An aluminium robot arm is bolted to its shoulder reducer. The screw heads would sink into the aluminium, and something must spread their load.

- Twelve M10 socket screws, 40 mm long, on a 124 mm circle, the first at 15°. Heads are 16 mm across.
- They pass through 20 mm of cast aluminium in 11 mm holes, into steel threads that need at least 15 mm of engagement.
- The milled seat for this part runs from 97 to 151 mm diameter, concentric with the screws.
- Preload is about 27 kN a screw. The joint must carry 1,960 N m by friction.
- It lies inside a closed, dry hub, beside cables.
- One per robot, 400 robots a year.

Under a bare M10 head, the contact over an 11 mm hole is only 106 mm². At 27 kN that is 255 MPa, more than cast aluminium bears. The preload would fade, and with it the grip: 12 × 27 kN × 0.12 × 62 mm = 2,400 N m.

One steel ring replaces twelve loose washers. It is 148 mm outside and 100 mm inside, which fits the seat with 1.5 mm to spare at each edge. Evenly spread, the pressure would be 324 kN / 8,200 mm² = 40 MPa. But 4 mm of steel spreads the load of each head only at about 30°, to a circle of 20.6 mm. Under the heads it is 27 kN / 239 mm² = 113 MPa, which cast aluminium still bears.

It is 4 mm thick. With 20 mm of aluminium, that leaves 16 mm of a 40 mm screw in the thread.

Twelve 11 mm holes match those in the arm. Mild steel S235 is enough, laser-cut and zinc plated.

The part in build123d (millimetres):

```python
"""Shoulder clamp ring."""

import math
from collections import namedtuple
from build123d import *

ARM_LENGTH = 710
CLEARANCES = {3: 3.4, 4: 4.5, 5: 5.5, 6: 6.6, 8: 9, 10: 11, 12: 13.5}
SINKS = {4: 8, 5: 10, 6: 11, 8: 15, 10: 18, 12: 20}
Holes = namedtuple("Holes", "plane points d depth kind sink sink_depth", defaults=(0, 0))  # kind: plain, reamed, tapped, tapped through


def across_y(y, way=1, x=0, z=0):
    return Plane((x, y, z), x_dir=(1, 0, 0), z_dir=(0, way, 0))


def polar(r, angle):
    return r * math.cos(math.radians(angle)), r * math.sin(math.radians(angle))


def circle_of(d, count, start=0):
    return [polar(d / 2, start + 360 * k / count) for k in range(count)]


def clear(plane, points, screw, depth, sink_depth=0):
    return Holes(plane, points, CLEARANCES[screw], depth, "plain", SINKS[screw] if sink_depth else 0, sink_depth)


Cycloid = namedtuple("Cycloid", "od flange pilot back front output_z output_d pcd screw output_pcd output_screw crank_r")
MAIN_REDUCER = Cycloid(208, 24, 176, 14, 50, 56, 156, 192, 8, 124, 10, 43)
ELBOW_REDUCER = Cycloid(159, 20, 136, 12, 40, 46, 118, 148, 6, 92, 8, 32)
CARRIER_SCREWS = 12
CARRIER_PILOT = 4  # depth of the recess that centres a carrier
HUB_FACE_Y = -134
OUTPUT_Y = HUB_FACE_Y - CARRIER_PILOT
ArmHub = namedtuple("ArmHub", "x r straight_to back_r back_y mouth wall reducer")
HUBS = SHOULDER_HUB, ELBOW_HUB = ArmHub(0, 113, -186, 92, -232, 77, 20, MAIN_REDUCER), ArmHub(ARM_LENGTH, 96, -166, 78, -213, 59, 16, ELBOW_REDUCER)
CLAMP_T = 4  # steel rings spread the load of the carrier screws' heads


def hub_holes(hub):
    points = circle_of(hub.reducer.output_pcd, CARRIER_SCREWS, 15)
    return clear(across_y(OUTPUT_Y - hub.wall, -1, hub.x), points, hub.reducer.output_screw, hub.wall)


def clamp_width(hub):
    return 2 * hub.reducer.output_screw + 4


def make_disc(d, thickness, centre=0, points=(), screw=4):
    with BuildPart() as disc:
        with BuildSketch():
            Circle(d / 2)
            if centre:
                Circle(centre / 2, mode=Mode.SUBTRACT)
            for at in points:
                with Locations(at):
                    Circle(CLEARANCES[screw] / 2, mode=Mode.SUBTRACT)
        extrude(amount=thickness)
    return disc.part


hub = SHOULDER_HUB

unit = hub.reducer

result = make_disc(unit.output_pcd + clamp_width(hub), CLAMP_T, unit.output_pcd - clamp_width(hub), hub_holes(hub).points, unit.output_screw)
```
